This shaft turns a customer's hub and carries the last planetary stage of an outdoor drive. Distances run rearward from the mounting face.

- Hub: ANSI B92.1 spline, 36 teeth, 48/96, 30°, from −18.5 to 0; M5 end screw, 12 mm of thread.
- Two bearings, 25 mm bore, from 15 to 30.5, clamped by an M22 × 1 nut. It threads from 7 to 11 and centres on the journal from 13 to 15, with a 20 × 1.5 O-ring between.
- Three planets, 23.2 mm across and 10 wide, on 6 mm pins at 18 mm radius. Each has a 0.5 mm washer and 0.1 play on both sides.
- The sun, 16 mm across, enters from behind; its nose runs in an 8 mm bush from 28.7 to 34.7.
- Ring gear: 56.2 mm inside. The next stage starts at 49.1.
- 55 N m peak, 102 in a brake stop; 10 kg at the tip.
- 100 yearly.

A brake stop puts 102 / (3 × 0.018) = 1,890 N on each pin. Overhung pins would tilt under that, so the shaft ends in a cage, 48 mm across, that holds them in a 3.8 mm front cheek and a 2.8 mm rear one. Three windows, 28 mm wide, let the 23.2 mm planets in from the side. The solid posts between them tie the cheeks together. A 17 mm bore admits the sun.

Shaft and cage are one piece of tempered stainless 420, with no joint in the torque path. It is turned, milled and hobbed, and only the spline is induction hardened. The pin holes are jig ground through both cheeks together, 0.015 mm under the pins.

Behind the spline the neck is 17.6 mm, just under the 18.0 mm root, so the hob can run out. In torsion it is the weakest section: 95 MPa of shear in a brake stop, against a shear yield of 0.577 × 600 = 346 MPa. The journals are ground 0.01 mm over 25.

The part in CadQuery (millimetres):

```python
"""Output shaft."""

import math
import cadquery as cq

PITCH = {2: 0.4, 2.5: 0.45, 3: 0.5, 4: 0.7, 5: 0.8, 6: 1.0}  # ISO metric coarse
EDGE = 0.3
K5 = 0.01  # on a bearing journal, or off its seat
REAMED = 0.02  # under a pressed dowel or bush, over a sliding dowel
PIN_FIT = 0.015  # interference of a planet's pin


def polar(r, *angles):
    return [(r * math.cos(math.radians(a)), r * math.sin(math.radians(a))) for a in angles]


def spaced(count):
    return [k * 360 / count for k in range(count)]


SPLINE_TEETH, SPLINE_MODULE, SPLINE_ANGLE = 36, 25.4 / 48, 30
SPLINE_D, SPLINE_ROOT_D = SPLINE_MODULE * (SPLINE_TEETH + 1), SPLINE_MODULE * (SPLINE_TEETH - 2)
TIP, TIP_FACE_D, TIP_BEVEL = -18.5, 16, 1
TIP_TAP_D, TIP_THREAD, TIP_DRILL = 5, 12, 15  # size, depth of thread, depth of the core hole
TIP_SINK_D = 7.5
NECK_D = 17.6
NECK_END = 7
NUT_THREAD = 22
RELIEF_D = 20.4
RELIEF_W = 2
NUT_PILOT_L = 2
MAIN_BEARING = (25, 37, 7)  # 71805
MAIN_A = 15
RIB_W = 1.5
SHOULDER_D = 28.5
RIB = MAIN_A + MAIN_BEARING[2]
MAIN_B = RIB + RIB_W
MAIN_END = MAIN_B + MAIN_BEARING[2]
MODULE, SUN, PLANET, PLANETS, BACKLASH = 0.8, 18, 27, 3, 0.04
ORBIT = MODULE * (SUN + PLANET) / 2
PIN_D = 6
OUTPUT_FACE = 10
WASHER = 0.5
END_PLAY = 0.1
RUNNING_GAP = 0.4
CARRIER_D, FRONT_CHEEK, REAR_CHEEK, CAGE_BORE = 48, 3.8, 2.8, 17  # the output carrier is a cage that holds its pins at both ends
CAGE_WINDOW_W, CAGE_WINDOW_R, CAGE_WINDOW_FLOOR = 28, 3.5, 3
FLANGE_AT = MAIN_END + RUNNING_GAP
FLANGE_END = FLANGE_AT + FRONT_CHEEK
OUTPUT_PLANET_AT = FLANGE_END + WASHER + END_PLAY
CHEEK_AT = OUTPUT_PLANET_AT + OUTPUT_FACE + END_PLAY + WASHER
CAGE_END = CHEEK_AT + REAR_CHEEK
BUSH_D, BUSH_L = 8, 6
SHAFT_SEAT_AT, JOURNAL_D = MAIN_A - NUT_PILOT_L, MAIN_BEARING[0] + K5
GLAND_AT = SHAFT_SEAT_AT - RELIEF_W
SHAFT_OUTSIDE = [(TIP_FACE_D, TIP), (SPLINE_D, TIP + TIP_BEVEL), (SPLINE_D, 0), (NECK_D, 0), (NECK_D, NECK_END), (NUT_THREAD, NECK_END, 0.6),
                 (NUT_THREAD, GLAND_AT), (RELIEF_D, GLAND_AT), (RELIEF_D, SHAFT_SEAT_AT), (JOURNAL_D, SHAFT_SEAT_AT, EDGE),
                 (JOURNAL_D, MAIN_END), (SHOULDER_D, MAIN_END), (SHOULDER_D, FLANGE_AT), (CARRIER_D, FLANGE_AT, EDGE), (CARRIER_D, CAGE_END, EDGE)]


def half_section(outside):
    """The closed (radius, station) polygon of a turned piece, with its chamfers."""
    axis = [(0, outside[-1][1]), (0, outside[0][1])]
    ring, points = [(p[0] / 2, *p[1:]) for p in [*outside, *axis]], []
    for k, p in enumerate(ring):
        if len(p) == 2:
            points.append(p)
            continue
        for q in (ring[k - 1], ring[(k + 1) % len(ring)]):
            t = p[2] / math.dist(p[:2], q[:2])
            points.append((p[0] + (q[0] - p[0]) * t, p[1] + (q[1] - p[1]) * t))
    return points


def flank(teeth, root_d, tip_d, thin, module, angle, steps=2):
    """(radius, half angle of the tooth) along an involute flank from root to tip; thin comes off the tooth's thickness."""
    pitch_r = module * teeth / 2
    base_r = pitch_r * math.cos(math.radians(angle))
    involute = lambda r: math.tan(math.acos(base_r / r)) - math.acos(base_r / r)
    radii = [(root_d + (tip_d - root_d) * k / steps) / 2 for k in range(steps + 1)]
    return [(r, math.degrees((math.pi * module / 2 - thin) / (2 * pitch_r) + involute(pitch_r) - involute(r))) for r in radii]


def tooth_gaps(teeth, start, end, tip_d, root_d, module, angle):
    """The ring around a toothed outline, to be cut from a blank."""
    form = flank(teeth, root_d, tip_d + 0.2, BACKLASH, module, angle)
    root_half = form[0][1]
    gaps = cq.Workplane("XY", origin=(0, 0, start)).circle(tip_d / 2 + 1).moveTo(*polar(root_d / 2, -root_half)[0])
    for a in spaced(teeth):
        up, down = ([polar(r, a + way * half)[0] for r, half in form] for way in (-1, 1))
        gaps = (
            gaps.threePointArc(up[1], up[2])
            .threePointArc(polar(form[-1][0], a)[0], down[2])
            .threePointArc(down[1], down[0])
            .threePointArc(*polar(root_d / 2, a + 180 / teeth, a + 360 / teeth - root_half))
        )
    return gaps.close().extrude(end - start)


shaft = (
    cq.Workplane("XZ")
    .polyline(half_section(SHAFT_OUTSIDE))
    .close()
    .revolve(360, (0, 0, 0), (0, 1, 0))
    .cut(tooth_gaps(SPLINE_TEETH, TIP, 0, SPLINE_D, SPLINE_ROOT_D, SPLINE_MODULE, SPLINE_ANGLE))
)

# tapped hole in the tip
shaft = (
    shaft.faces("<Z")
    .workplane(origin=(0, 0, TIP))
    .cskHole(TIP_TAP_D, TIP_SINK_D, 90, TIP_THREAD)
    .faces("<Z")
    .workplane(origin=(0, 0, TIP))
    .hole(TIP_TAP_D - PITCH[TIP_TAP_D], TIP_DRILL)
)

# cage
shaft = shaft.faces(">Z").workplane(origin=(0, 0, CAGE_END)).hole(CAGE_BORE, CAGE_END - FLANGE_END)
window = (
    cq.Workplane("XY")
    .box(CARRIER_D / 2, CAGE_WINDOW_W, CHEEK_AT - FLANGE_END, centered=(False, True, False))
    .edges("|X")
    .fillet(CAGE_WINDOW_R)
    .translate((CAGE_WINDOW_FLOOR, 0, FLANGE_END))
)
for a in spaced(PLANETS):
    shaft = shaft.cut(window.rotate((0, 0, 0), (0, 0, 1), a))
shaft = (
    shaft.faces(">Z")
    .workplane(origin=(0, 0, CAGE_END))
    .polarArray(ORBIT, 0, 360, PLANETS)
    .hole(PIN_D - PIN_FIT)
)

# seat of the bush
flange_face = cq.Workplane("XY", origin=(0, 0, FLANGE_END))
shaft = shaft.copyWorkplane(flange_face).hole(BUSH_D - REAMED, BUSH_L + 0.5)
shaft = shaft.copyWorkplane(flange_face).hole(BUSH_D - 0.2, BUSH_L + 1.5)

result = shaft
```
